An endless toothed belt links two axles 266.7 mm apart, and must be changed without drawing the axles. Each pulley is therefore made of two identical pieces that meet face to face at the belt's middle. Design that piece.
- Belt: HTD 5M, 9 mm wide, 605 mm long; its back lies 1.17 mm outside the pitch line.
- Shaft: 9.525 mm hexagon, which drives the piece.
- A pair fills 12.7 mm of the shaft, between a bushing flange and a spacer or washer that turn with it.
- Both pieces of a pair must have their teeth in line, even when pupils assemble them.
- The pair may have to pass 1.2 N m.
- The belt has no tensioner and may wander sideways.
- Dusty indoor use.
- Quantity: 16,000 a year.

The belt leaves 605 − 2 × 266.7 = 71.6 mm for the two half wraps, so the pulley has 14 teeth at 5 mm pitch and the belt runs 1.6 mm slack. Full torque is 1.2 / 0.01114 = 108 N at the pitch line, shared by two pieces. Moulded PA6 suits that load and 16,000 a year.

Each piece has one flange, so the mould opens straight along the shaft with no slides. The tooth face is 4.75 mm long, which gives the pair 9.5 mm for the 9 mm belt. The 24.6 mm flange is level with the belt's back.

A hexagon lets the halves meet in six positions, but 60 degrees is not a whole number of tooth pitches. Two 1.6 mm pegs and two sockets let them close only with their teeth in line. Two dots on the flange show the way round from outside.

The part in FreeCAD (millimetres):

```python
"""Pulley half. Two halves meet on z = 0, the pegs of each in the sockets of the other."""

import math
import FreeCAD as App
import Part
from FreeCAD import Vector

GRID = 12.7
HEX_BORE = 9.6
LEAD_IN = 0.3
BELT_PITCH = 5
BELT_LAND = 0.57
PULLEY_TEETH, PULLEY_L, PULLEY_FACE = 14, GRID / 2, 4.75
PULLEY_R = PULLEY_TEETH * BELT_PITCH / math.tau
PULLEY_FLANGE_D, PULLEY_FLANGE_T, PULLEY_BOSS_D = 24.6, 1.2, 15.5
GROOVE_R, GROOVE_DEPTH, GROOVE_LIP = 1.7, 2.2, 0.45
PEG_D, PEG_L, PEG_AT, PEG_ANGLE = 1.6, 1.5, 6.7, 36  # two halves close only with their teeth in line
PEG_SOCKET_D, PEG_SOCKET_L = 1.75, 3
INDEX_D, INDEX_DEPTH, INDEX_AT = 1.4, 0.4, 10  # two dots on the flange, which match those of the other half


def polar(radius, angle, z=0):
    a = math.radians(angle)
    return Vector(radius * math.cos(a), radius * math.sin(a), z)


def hexagon(across_flats):
    corner = across_flats / 2 / math.cos(math.pi / 6)
    return Part.Face(Part.makePolygon([polar(corner, 60 * (i % 6)) for i in range(7)]))


def hex_lead_in(z, way):
    """The countersink at the mouth of a moulded hex bore."""
    r = HEX_BORE / 2
    return Part.makeCone(r + 0.4, r - 0.4, 0.8, Vector(0, 0, z), Vector(0, 0, -way))


def toothed_section():
    """The section of the teeth, with a rounded lip on each side of every groove."""
    pitch = 360 / PULLEY_TEETH
    groove_at = tip - GROOVE_DEPTH + GROOVE_R
    groove = Vector(groove_at, 0, 0)

    # the lip's arc touches the tip circle from inside and the groove from outside
    lip_at = tip - GROOVE_LIP
    reach = GROOVE_R + GROOVE_LIP
    lip_angle = math.degrees(math.acos((lip_at**2 + groove_at**2 - reach**2) / (2 * lip_at * groove_at)))
    lip = polar(lip_at, lip_angle)
    outer = polar(tip, lip_angle)
    inner = groove + (lip - groove) * (GROOVE_R / reach)
    middle = lip + (outer + inner - lip * 2).normalize() * GROOVE_LIP
    outer_2, middle_2, inner_2 = [Vector(p.x, -p.y, 0) for p in (outer, middle, inner)]

    tooth = [
        Part.Arc(outer_2, middle_2, inner_2).toShape(),
        Part.Arc(inner_2, Vector(groove_at - GROOVE_R, 0, 0), inner).toShape(),
        Part.Arc(inner, middle, outer).toShape(),
        Part.Arc(outer, polar(tip, pitch / 2), polar(tip, pitch - lip_angle)).toShape(),
    ]
    edges = [e.rotated(Vector(0, 0, 0), Vector(0, 0, 1), i * pitch) for i in range(PULLEY_TEETH) for e in tooth]
    return Part.Face(Part.Wire(edges))


tip = PULLEY_R - BELT_LAND
half = toothed_section().extrude(Vector(0, 0, PULLEY_FACE))
flange = Part.makeCylinder(PULLEY_FLANGE_D / 2, PULLEY_FLANGE_T, Vector(0, 0, PULLEY_FACE))
boss = Part.makeCylinder(PULLEY_BOSS_D / 2, PULLEY_L - PULLEY_FACE, Vector(0, 0, PULLEY_FACE))
half = half.fuse(flange).fuse(boss).removeSplitter()

half = half.cut(hexagon(HEX_BORE).extrude(Vector(0, 0, PULLEY_L)))
for z, way in ((0, -1), (PULLEY_L, 1)):
    half = half.cut(hex_lead_in(z, way))

for angle in (PEG_ANGLE, PEG_ANGLE + 180):
    peg = Part.makeCylinder(PEG_D / 2, PEG_L, polar(PEG_AT, angle, -PEG_L))
    end = [e for e in peg.Edges if e.BoundBox.ZMax < -PEG_L + 0.01]
    half = half.fuse(peg.makeChamfer(LEAD_IN, end))
half = half.removeSplitter()

for angle in (-PEG_ANGLE, 180 - PEG_ANGLE):
    half = half.cut(Part.makeCylinder(PEG_SOCKET_D / 2, PEG_SOCKET_L, polar(PEG_AT, angle)))

for angle in (90, 270):
    dot = polar(INDEX_AT, angle, PULLEY_FACE + PULLEY_FLANGE_T - INDEX_DEPTH)
    half = half.cut(Part.makeCylinder(INDEX_D / 2, INDEX_DEPTH, dot))

result = half
Part.show(result)
```
